A tilting camera ball, 140 mm across with flat sides 114 mm apart, is open in front and needs a face that holds a 130 g zoom camera and an infrared lamp behind one round window, 100 mm across and 2 mm thick. From the ball's centre, the opening's rim lies 36 mm forward with side walls at x = ±48 mm, and screws of 2.9 mm come in through those walls 31.5 mm forward at mid-height. The camera's 38 mm lens sits 18 mm above centre, its two lugs have screws 29 mm to each side and rest 34 mm forward of centre; the lamp is 24 mm across and sits 30 mm below. Ten are needed a year, and the outside must continue the ball's round shape.

The face is a slice of the sphere, 9 mm deep and cut flat at the sides like the ball. It is printed in PA12 powder with its front down; the powder carries the wall over the window's recess, so its seat needs no supports. The material is tough enough for the thread-forming screws, which go straight into it.

In front, a recess 100.4 mm wide and 2 mm deep takes the window flush, and leaves a rim of about 3 mm all round. Behind it stands a 5 mm wall with a 38.4 mm hole for the lens and a 24.2 mm hole for the lamp. The front of the lens hole is opened out to 50 mm.

At the back a 95.4 mm spigot stands between the ball's walls with 0.3 mm to spare on each side. Two lugs beside it take the side screws, so no screw shows in front. The lugs reach to 0.1 mm from the walls, and so centre the face sideways. A print of this width is true to about 0.3 mm, so their outer sides are filed if they bind. Two 8 mm bosses, 4 mm high, carry the camera's lugs. Their pilot holes are 7.5 mm deep and stop 1.5 mm short of the window's seat.

The part in FreeCAD (millimetres):

```python
"""Ball face."""

import FreeCAD as App
import Part
from FreeCAD import Vector

X = Vector(1, 0, 0)
Y = Vector(0, 1, 0)
SIDES = (1, -1)


def both(*points):
    """Points of the left side, then their mirror images."""
    return [(s * p[0], *p[1:]) for s in SIDES for p in points]


FACE_SCREW_Y = -31.5
BALL_D = 140
BALL_W = 114
BALL_FACE = -45
BALL_SEAM = -36
ZOOM_Z, IR_Z = 18, -30


def block(x, y, z):
    """A box between two values of x, y and z."""
    return Part.makeBox(abs(x[1] - x[0]), abs(y[1] - y[0]), abs(z[1] - z[0]), Vector(min(x), min(y), min(z)))


def rod(at, way, d, length):
    """A cylinder from a point."""
    return Part.makeCylinder(d / 2, length, Vector(*at), way)


def pierce(at, way, d, reach=10):
    """A cutter for a hole through a wall, reaching both ways from the point."""
    return rod(Vector(*at) - way * reach, way, d, 2 * reach)


ZOOM_SCREWS = both((29, BALL_SEAM + 2, ZOOM_Z))
ZOOM_BOSS = 4

face = Part.makeSphere(BALL_D / 2).rotated(Vector(0, 0, 0), X, 90)
face = face.common(block((-BALL_W / 2, BALL_W / 2), (BALL_FACE, BALL_SEAM), (-BALL_D, BALL_D)))
face = face.fuse(rod((0, BALL_SEAM, 0), Y, 95.4, 2))  # spigot
face = face.cut(rod((0, BALL_SEAM + 2, 0), -Y, 90, 4))
for s in SIDES:  # lugs for the screws
    face = face.fuse(block((s * 39, s * 47.9), (BALL_SEAM - 3, FACE_SCREW_Y + 5), (-6, 6)))
face = face.removeSplitter()
face = face.cut(pierce((0, FACE_SCREW_Y, 0), X, 2.4, BALL_W))
face = face.cut(rod((0, BALL_FACE, 0), Y, 100.4, 2))
face = face.cut(pierce((0, BALL_FACE, ZOOM_Z), Y, 38.4))
face = face.cut(rod((0, BALL_FACE, ZOOM_Z), Y, 50, 4))
face = face.cut(pierce((0, BALL_FACE, IR_Z), Y, 24.2))
face = face.multiFuse([rod(p, -Y, 8, ZOOM_BOSS) for p in ZOOM_SCREWS]).removeSplitter()
for p in ZOOM_SCREWS:
    face = face.cut(rod(p, -Y, 2.4, 7.5))

result = face.removeSplitter()
Part.show(result)
```
